- The magnetic core of a small three-phase, two-pole, 50 Hz motor inside a conveyor drum.
- Rotor: 33.5 mm across, 50 mm long, to run with a 0.25 mm gap.
- Winding: six coils, one coil side to a slot. Coils are wound separately and fed in through the slots' mouths.
- End flanges: their faces are 50 mm apart, and their 70 mm registers must centre the core.
- Three M4 tie screws run past it on a 66 mm circle, 120° apart.
- It is clamped between the flanges and carries 45 Nm of bending with them.
- Surroundings: warm oil.
- 3,000 are needed each year.

Alternating flux would heat a solid core, so this is a 50 mm stack of 0.5 mm laminations, stamped and interlocked. Six coils have twelve sides, hence twelve slots.

The bore is 34 mm for the 0.25 mm gap. The outside is ground to 69.93 mm on a mandrel in that bore, so the flanges centre the gap as well as the core.

Teeth are 3.2 mm wide with parallel sides, so no part of a tooth saturates early. In a two-pole machine the yoke collects the flux of several teeth, here about 1.93 x 3.2 = 6.2 mm of steel. The screws need notches in the yoke. I place these over teeth and round the slot floors to 3.5 mm, which leaves 6.4 mm at the tightest place and 9 mm elsewhere.

The slots' mouths are 2 mm wide, for feeding the wires in.

The model, in CadQuery:

```python
"""Stator core."""

from math import cos, pi, tan
import cadquery as cq

SLIP = 0.07
SCREW_CIRCLE = 66
SCREW_HOLE = 4.5
SCREW_ANGLES = (60, 180, 300)
STATOR_D = 70
STATOR_BORE = 34
STACK = 50
SLOTS, TOOTH_W, SLOT_TOP, SLOT_FLOOR, SLOT_R, SLOT_MOUTH = 12, 3.2, 18.2, 26, 3.5, 2  # round floors leave 6.4 of yoke at the notches


def slot_side(x, inset):
    return x, x * tan(pi / SLOTS) - (TOOTH_W / 2 + inset) / cos(pi / SLOTS)


def slot_solid(inset=0):
    """One stator slot on +x, between parallel-sided teeth."""
    side = [slot_side(SLOT_TOP, inset), slot_side(SLOT_FLOOR - inset, inset)]
    return (
        cq.Workplane("XY")
        .polyline([(x, -y) for x, y in side] + side[::-1])
        .close()
        .extrude(STACK)
        .edges("|Z")
        .edges(">X")
        .fillet(SLOT_R - inset)
    )


stock = 0

mouth = cq.Workplane("XY").box(SLOT_TOP + 1, SLOT_MOUTH, STACK, centered=(False, True, False))
slot = slot_solid().union(mouth).val()

core = (
    cq.Workplane("XY")
    .circle((STATOR_D - SLIP + stock) / 2)
    .circle(STATOR_BORE / 2)
    .extrude(STACK)
    .polarArray(0, 180 / SLOTS, 360, SLOTS)
    .cutEach(lambda loc: slot.moved(loc))
    # notches for the tie screws
    .polarArray(SCREW_CIRCLE / 2 + SCREW_HOLE / 2, SCREW_ANGLES[0], 360, len(SCREW_ANGLES))
    .slot2D(2 * SCREW_HOLE, SCREW_HOLE)
    .cutThruAll()
)

result = core
```
